Floor of a mill's carriage, and lower bearing support of its vertical screw.

Origin at the beam's front face, on the carriage's centreline; x forward. The sides are 6 thick, with outer faces 64 apart, and run from x = -35 to 22. The vertical rail, 33 wide, stands on the floor from x = 22 to 31. The screw is at x = 55, in a ball bearing 16 in diameter whose flange lies below. When the tool is driven into the work, a stalled motor pulls the floor up at the screw with 330 N.

The tool plate's rear face slides past at x = 69. Bolts at y = ±32.5 may stand 4 behind it, with 9 mm washers. A motor cable, 6 thick, comes down at x = -97 and needs holding there.

Fifty a year, for dry rooms.

The upward pull decides the material. The floor bends over the rail's end, 55 - 31 = 24 mm from the screw: 330 x 24/(64 x 6²/6) = 21 MPa. MDF breaks at about 23 MPa. Birch plywood takes about 50 MPa with its face grain along x, so I use 6 mm plywood, laser-cut, with the bearing seat reamed to 15.9 mm.

The front edge ends at x = 66, which is 3 mm short of the tool plate. That is too little for bolts standing 4 mm proud, so both front corners are cut back by another 2 mm over a width of 5 mm.

Five notches along each edge take the fingers of the sides.

At the rear the floor runs on as an 18 mm wide tail to x = -106. A 6.4 mm hole in it passes the cable, which can be tied above and below.

The model, in CadQuery:

```python
"""Carriage bottom. Birch plywood with its face grain along x: it takes the plunge, and bears on the end of the Z rail."""

import cadquery as cq

T = 6                       # floor and sides alike; set it to the measured sheet before cutting
PLAY = 0.1                  # each finger has this much room on either side in its notch
BLOCK_H = 16
BEARING_D = 16
SEAT_D = BEARING_D - 0.1    # press fit in plywood
CARRIAGE_W = 64
SIDE_D = 57
SIDE_FINGERS_X = 9
CARRIAGE_FRONT = BLOCK_H + T
CARRIAGE_REAR = CARRIAGE_FRONT - SIDE_D
SHELF_FRONT = 66
SHELF_RELIEF = (2, 5)       # passes heads and nuts behind the tool plate's lower holes
TAIL_W, TAIL_END, TAIL_HOLE = 18, -106, 6.4  # holds the Z cable
Z_SCREW_X = 55


def fingers(start, end, count, first):
    """Middle of every second one of count equal fingers, and their width."""
    width = (end - start) / count
    return [start + (k + 0.5) * width for k in range(first, count, 2)], width


finger_xs, finger_w = fingers(CARRIAGE_REAR, CARRIAGE_FRONT, SIDE_FINGERS_X, 0)
notch_y = (CARRIAGE_W - T) / 2
relief_x = SHELF_FRONT - SHELF_RELIEF[0] / 2
relief_y = (CARRIAGE_W - SHELF_RELIEF[1]) / 2

deck = (
    cq.Workplane("XY")
    .moveTo((CARRIAGE_REAR + SHELF_FRONT) / 2, 0)
    .rect(SHELF_FRONT - CARRIAGE_REAR, CARRIAGE_W)
    .extrude(T)
    .pushPoints([(x, y) for x in finger_xs for y in (-notch_y, notch_y)])
    .rect(finger_w + PLAY, T)
    .cutBlind(T)
    .moveTo(Z_SCREW_X, 0)
    .circle(SEAT_D / 2)
    .cutBlind(T)
    .pushPoints([(relief_x, -relief_y), (relief_x, relief_y)])
    .rect(*SHELF_RELIEF)
    .cutBlind(T)
    .moveTo(TAIL_END / 2, 0)
    .slot2D(-TAIL_END, TAIL_W)
    .extrude(T)
    .moveTo(TAIL_END + TAIL_W / 2, 0)
    .circle(TAIL_HOLE / 2)
    .cutBlind(T)
)

result = deck
```
